This is the right-hand wall of a white table-top box, 195 mm deep and 111 mm high, with a lid resting on top and a drawer whose tray slides past 6.5 mm in from the wall's outer face. Measured up from the lower edge, it holds a 3 mm base at 0 and a 3 mm middle floor with its underside at 56 mm, both reaching 2.5 mm past the wall's inner face; the full-height back and a front board from 56 mm up are 6 mm thick, with the outer 3 mm of their ends mitred at 45 degrees and the inner 3 mm cut back by 6 mm to receive this wall, while below 56 mm the drawer front closes against this wall's front edge, 5 mm behind the box's front. Each level carries 0.5 kg, use is indoors and dry, no joint may show on the outside, and 20,000 are needed a year.

The wall has to locate four boards and still look plain outside. I take 6 mm MDF, painted white, and rout every joint from the inner face. It leaves 0.5 mm beside the tray.

At each end the outer 3 mm is mitred, so the seam falls on the corner. The inner half stops 3.3 mm short, which leaves 0.3 mm for glue. A 3 x 3 mm rebate along the lower edge takes the base. A groove 3.3 mm high and 3 mm deep, starting at 56 mm, takes the middle floor; 3 mm of board remains behind it. Both cuts run the full length, because the neighbouring boards cover their ends.

The lower front is cut back 5 mm over 56 mm of height, and that edge stops the drawer. Its inside corner keeps a 1 mm cutter radius. Apart from the cut-back, the outer edges are broken by 0.5 mm for paint.

The model, in CadQuery:

```python
"""Right side, lying on its outer face (z = 0): the lower edge is on y = 0, and the front end is at +x."""

import cadquery as cq

WIDTH, DEPTH = 200, 195
WALL, PANEL = 6, 3  # stock MDF sheets
CUT = WALL / 2  # depth of grooves and rebates
FIT = 0.3  # room for glue
GROOVE = PANEL + FIT
EASE = 0.5  # edges of the show faces, broken by sanding before paint
CORNER_R = 1  # inside corners keep the cutter's radius
CASE_H, BAY_H = 111, 56
NOTCH = 5  # the sides are cut back for the drawer front
ON_EDGE = (True, False, False)


def board(length, height, thickness=WALL):
    return (
        cq.Workplane("XY")
        .box(length, height, thickness, centered=ON_EDGE)
        .faces("<Z")
        .edges()
        .chamfer(EASE)
    )


def mitre(edge, rebate):
    """The waste of a mitred rebate, which leaves the seam on the corner."""
    return (
        cq.Workplane("XZ")
        .polyline(
            [
                (edge, 0),
                (edge, WALL),
                (edge - rebate, WALL),
                (edge - rebate, CUT),
                (edge - CUT, CUT),
            ]
        )
        .close()
        .extrude(WIDTH, both=True)
    )


def groove(y, length=WIDTH, width=GROOVE):
    """The waste of a groove along a wall, from y upward."""
    return (
        cq.Workplane("XY", origin=(0, y, WALL - CUT))
        .box(length, width, CUT, centered=ON_EDGE)
    )


def wall(length, height, rebate):
    """Fronts and backs are rebated by a whole wall, and the sides go into them."""
    end = mitre(length / 2, rebate)
    return board(length, height).cut(end).cut(end.mirror("YZ"))


def make_right_side():
    notch = (
        cq.Workplane("XY", origin=(DEPTH / 2, 0, 0))
        .box(2 * NOTCH, 2 * BAY_H, WALL, centered=(True, True, False))
        .edges("|Z")
        .fillet(CORNER_R)
    )
    return (
        wall(DEPTH, CASE_H, CUT + FIT)
        .cut(groove(0, width=PANEL))
        .cut(groove(BAY_H))
        .cut(notch)
    )


result = make_right_side()
```
